A power distribution board in a drone's fuselage stands on two cross members, one under each pair of its mounting holes. Design that member; 400 are needed each year.

- It spans two upright plywood keels, 3 mm thick, whose inner faces are 129 mm apart. The keels can be slotted, and the member is bonded in as they close on it.
- The board's hexagon standoffs, M3 and 5.5 mm across flats, stand on its top face at 57.5 mm each side of the middle. Their screws come from below.
- Pulling a tight battery plug by hand lifts the board with up to 100 N. The plug is near a corner, so one standoff takes up to 71 N.
- Air and cables pass in front of it and behind it.

With the standoffs only 7 mm from the keels, this strip hardly bends. At 71 N on one standoff the moment is 71 × 7 = 497 N mm. Across the screw hole, 14.6 mm of 3 mm plywood has a section modulus of 22 mm³, so the stress is 23 MPa. Laser-cut 3 mm birch is enough if its face grain runs along the strip: that way it takes about 65 MPa in bending, but across the grain only about 10 MPa, and the strip would break. So every strip must be cut with its length along the sheet's face grain. A metal bracket would add conductive material under a live board.

The strip is 18 mm wide, which leaves over 7 mm of wood on each side of the 3.4 mm holes. Its ends narrow to 12 mm tabs that pass through the keels and finish flush, 135 mm overall. The shoulders stop against the keels' inner faces and set the distance between them. The piece is symmetrical, so it can't be fitted the wrong way round.

The model, in build123d:

```python
"""Board bearer."""

from build123d import *

PLY = 3  # frames, ribs and spars
KEEL_X = 66
BEARER_W, BEARER_TAB, BEARER_Z = 18, 12, 14.5  # the power board stands on two of these
BOARD_HOLES = (115, 90)


def sheet_of(outline, thick=PLY):
    with BuildPart() as plate:
        extrude(outline, amount=thick / 2, both=True)
    return plate.part


sizes = (-BEARER_W / 2, BEARER_W / 2, BEARER_Z, (0,))
openings = ()
holes = [(side * BOARD_HOLES[0] / 2, 0, 3.4) for side in (1, -1)]
tab = BEARER_TAB

front, rear, _, tabs = sizes
with BuildSketch() as outline:
    with Locations((0, (front + rear) / 2)):
        Rectangle(2 * KEEL_X - PLY, rear - front)
    with Locations(*[(0, y) for y in tabs]):
        Rectangle(2 * KEEL_X + PLY, tab)
    for x, y, wide, long in openings:
        with Locations(*{(x, y), (-x, y)}):
            RectangleRounded(wide, long, min(wide, long, 18) / 2 - 1, mode=Mode.SUBTRACT)
    for x, y, d in holes:
        with Locations((x, y)):
            Circle(d / 2, mode=Mode.SUBTRACT)

result = sheet_of(outline.sketch)
```
